Design the shaft that guides a fan's rotor in two ball bearings. The impeller is driven by the rotor's shell, so the shaft carries no working torque. Zero is the rear face of the rear bearing; positive is forward.

- Bearings: 8 mm bore, 7 mm wide, at 0 to 7 and 32 to 39. Their inner rings must slide on by hand.
- A bush at the front: bore 8.000 to 8.015 mm, open at 48, with a floor at 57. The shaft must stay fixed in it.
- A circlip, DIN 471 for 8 mm, 0.8 mm thick, rests on the rear bearing at 0 and holds 35 N of spring preload.
- A rubber cap closes the space behind at -5.
- Rotor under 1 kg, 4,400 rpm, tested at 5,280.
- 35,000 hours in damp air.
- 50,000 shafts yearly.

One shaft of nominal 8 mm has to give a sliding fit in two bearings and a press fit in the bush. I turn it from 9 mm C45 bar, as an 8 mm bar has no stock for the 8.03 mm end, harden the journals and grind the whole length, since fits of a few microns can't be left as turned.

The journal is 7.99 mm, so the rings slide on; at the extreme limits one may be 0.001 mm tight and need a push. From 47 to 48 it grows to 8.03 mm, which is 0.012 to 0.033 mm tight in the bush. The larger end lies in front of both bearings and never has to pass through them.

The circlip groove is 7.6 mm in diameter and 0.9 mm wide, from -0.8 to 0.1. Its rear wall puts the clip exactly against the bearing. The groove's front edge lies 0.1 mm inside the ring, so the shaft is pushed back a little to fit the clip.

Behind the groove 2.2 mm of shaft remains to back the clip. The end stops 2 mm short of the cap. Both ends have 0.5 mm chamfers, and oil protects the steel.

The model, in build123d:

```python
"""Shaft. z points forward; the rear bearing's rear face, the brief's zero, is at z = 7."""

from build123d import *

BUSH_Z = 55
SHAFT_D, SHAFT_Z, SHAFT_GRIP, SHAFT_PLAY = 8, (4, 64), 0.03, 0.01
BEARING_Z = (7, 39)
CLIP_T, GROOVE_D, GROOVE_W = 0.8, 7.6, 0.9  # DIN 471 for an 8 shaft
LEAD_IN = 0.5


def section(*corners, plane=Plane.XZ):
    """An outline through corners, as a rule (radius, height); a third number rounds that corner."""
    with BuildSketch(plane) as outline:
        Polygon(*[c[:2] for c in corners], align=None)
        for u, v, radius in (c for c in corners if len(c) == 3):
            fillet(outline.vertices().sort_by_distance((u, v, 0))[0], radius)
    return outline.sketch


journal, seat, groove = (SHAFT_D - SHAFT_PLAY) / 2, (SHAFT_D + SHAFT_GRIP) / 2, GROOVE_D / 2
(back, front), clip = SHAFT_Z, BEARING_Z[0] - CLIP_T
with BuildPart() as shaft:
    revolve(section((0, back), (journal, back), (journal, clip), (groove, clip), (groove, clip + GROOVE_W),
                    (journal, clip + GROOVE_W), (journal, BUSH_Z - 1), (seat, BUSH_Z), (seat, front), (0, front)), Axis.Z)
    ends = shaft.edges().filter_by(GeomType.CIRCLE).sort_by(Axis.Z)
    chamfer([ends[0], ends[-1]], LEAD_IN)

result = shaft.part
```
